This piece joins a cylinder's piston rod to a crank. The rod end is threaded M8, 14 mm deep; a shim pack of 0 to 2 mm, 14 mm across, goes between its face and this part to trim the stroke's end. With 1 mm of shims, the crank pin's axis lies 24 mm from the rod face.

The crank is 7.6 mm thick with a round end of 8 mm radius, and its bush is 8 mm long. It turns about 36° relative to the rod. The pin is 8 mm in diameter, and its retaining faces are 16.2 mm apart. The rod pushes with 523 N and pulls with 392 N, twice a minute, in room air. Make 400 a year.

A fork on a stud does the job in one piece. It is sawn from 15.875 mm square 303 bar, which fits between the pin's retaining faces as it comes, so the sides need no milling.

The stud is turned M8, 13 mm long. A relief 6.2 mm in diameter lets the shoulder tighten onto the shims; the 392 N pull adds 13 MPa there, while the push goes through the shoulder.

The slot is 9 mm wide, 0.5 mm clear of the bush on each side, and leaves jaws of 3.4 mm. It is 18 mm deep and its bottom is 10 mm from the pin, so the crank's 8 mm end turns with 2 mm to spare. It is open on both sides, which lets the crank swing out as the rod extends.

The pin hole is 23 mm from the shoulder, which with 1 mm of shims gives the 24 mm required.

The part in CadQuery (millimetres):

```python
"""Clevis."""

import cadquery as cq

CLEVIS_W, CLEVIS_EYE, CLEVIS_L = 15.875, 23, 31
SLOT_W, SLOT_DEPTH, STUD_D, STUD_L, STUD_CHAMFER, RELIEF_D, RELIEF_W = 9, 18, 8, 13, 0.9, 6.2, 2.5
PIN_D = 8

clevis = (
    cq.Workplane("XY", origin=(0, 0, -CLEVIS_L))
    .box(CLEVIS_W, CLEVIS_W, CLEVIS_L, centered=(True, True, False))
    .faces(">Z").workplane()
    .circle(RELIEF_D / 2).extrude(RELIEF_W)
    .faces(">Z").workplane()
    .circle(STUD_D / 2).extrude(STUD_L - RELIEF_W)  # M8, into the piston rod
    .faces(">Z").edges().chamfer(STUD_CHAMFER)
    .faces("<Z").workplane()
    .rect(CLEVIS_W, SLOT_W).cutBlind(-SLOT_DEPTH)
    .faces("<Y").workplane(origin=(0, 0, -CLEVIS_EYE))
    .hole(PIN_D)
)

result = clevis
```
